- Front plate of a vacuum pump's cover: lets cooling air in to a fan and keeps fingers out.
- Datum: shaft axis, on the plate's front face; depths run backward, mm.
- Cover: folded from 1.5 mm steel, 205 wide and 215 high outside, centred on the axis, corners bevelled 25, bends 3 in outside radius. The plate closes its front end and is welded to it.
- Fan: 170 across, 1,440 rpm, blades from 26 deep. Its screw turns 12 deep on the axis.
- Ring round the fan: 174 bore, from 4.5 deep.
- Air: 165 m³/h.
- A 12 mm test finger must not enter.
- 1,500 a year.

Nothing here needs a bend, so the grille is a flat blank of the cover's own sheet, steel DC01, 1.5 thick. It is laser cut to the cover's outline, brushed, welded on and coated together with it.

The air enters through 60 slots, 8 wide and 15.5 long, on five rings 16 apart; only the four innermost are narrower, 6 wide. Each ring has four more slots than the one inside it, so the spacing is 25 mm on all of them and the webs stay alike. The outermost slots end at radius 84, inside the fan's ring. A hole of 8 sits in the middle. One of 11.5 would be just under the finger's 12, but a fingertip would still pass it: ISO 13857 asks 80 mm behind a round hole of 10 to 12, and the screw turns only 12 deep, 68 short. Behind a hole of 8, 5 mm is enough; a tapered tip must be tried there. The screw's head, 10 across, is also the reason for the four narrower slots. At 8 wide their inner edges would be at radius 12, √(7² + 12²) = 14 mm from it, and a slot 8 wide asks 20. At 6 wide the edges are at radius 13, √(8² + 12²) = 14 mm away, and 10 mm is enough. The smaller hole and the narrower slots together cost about 2% of the open area.

The open area is about 6,600 mm², which gives 165 / 3,600 / 0.0066 = 6.9 m/s. That is only a third of the area the blades sweep. Wide webs make a stiff plate but cost flow, so the cooling must be tested with the grille on.

The model, in CadQuery:

```python
"""Grille."""

from math import cos, degrees, radians, sin
import cadquery as cq


def polar(r, angle, about=(0, 0)):
    return about[0] + r * cos(radians(angle)), about[1] + r * sin(radians(angle))


SHROUD_W = 205
SHROUD_H = 215
SHROUD_CORNER = 25
SHEET = 1.5
SHROUD_BEND = 1.5
SLOT_RINGS, SLOT_L, GRILLE_EYE = [(16 * n, 4 * n, 8 if n > 1 else 6) for n in range(1, 6)], 15.5, 8  # rings: radius, slots, width; narrow near the fan's screw


def grille_slot(r, t, width, length=SLOT_L):
    half = degrees((length - width) / r) / 2
    inner, outer = r - width / 2, r + width / 2
    return (
        cq.Workplane("XY")
        .moveTo(*polar(outer, -half))
        .threePointArc((outer, 0), polar(outer, half))
        .threePointArc(polar(width / 2, half + 90, about=polar(r, half)), polar(inner, half))
        .threePointArc((inner, 0), polar(inner, -half))
        .threePointArc(polar(width / 2, -half - 90, about=polar(r, -half)), polar(outer, -half))
        .close()
        .extrude(t)
    )


def grille(plate, t, eye, rings):
    body = plate.faces(">Z").workplane(origin=(0, 0, t)).hole(eye)
    for r, count, width in rings:
        slot = grille_slot(r, t, width).val()
        body = body.cut(cq.Workplane("XY").polarArray(0, 0, 360, count).eachpoint(slot))
    return body


plate = (
    cq.Workplane("XY")
    .box(SHROUD_W, SHROUD_H, SHEET, centered=(True, True, False))
    .edges("|Z")
    .chamfer(SHROUD_CORNER)
    .edges("|Z")
    .fillet(SHROUD_BEND + SHEET)
)

result = grille(plate, SHEET, GRILLE_EYE, SLOT_RINGS)
```
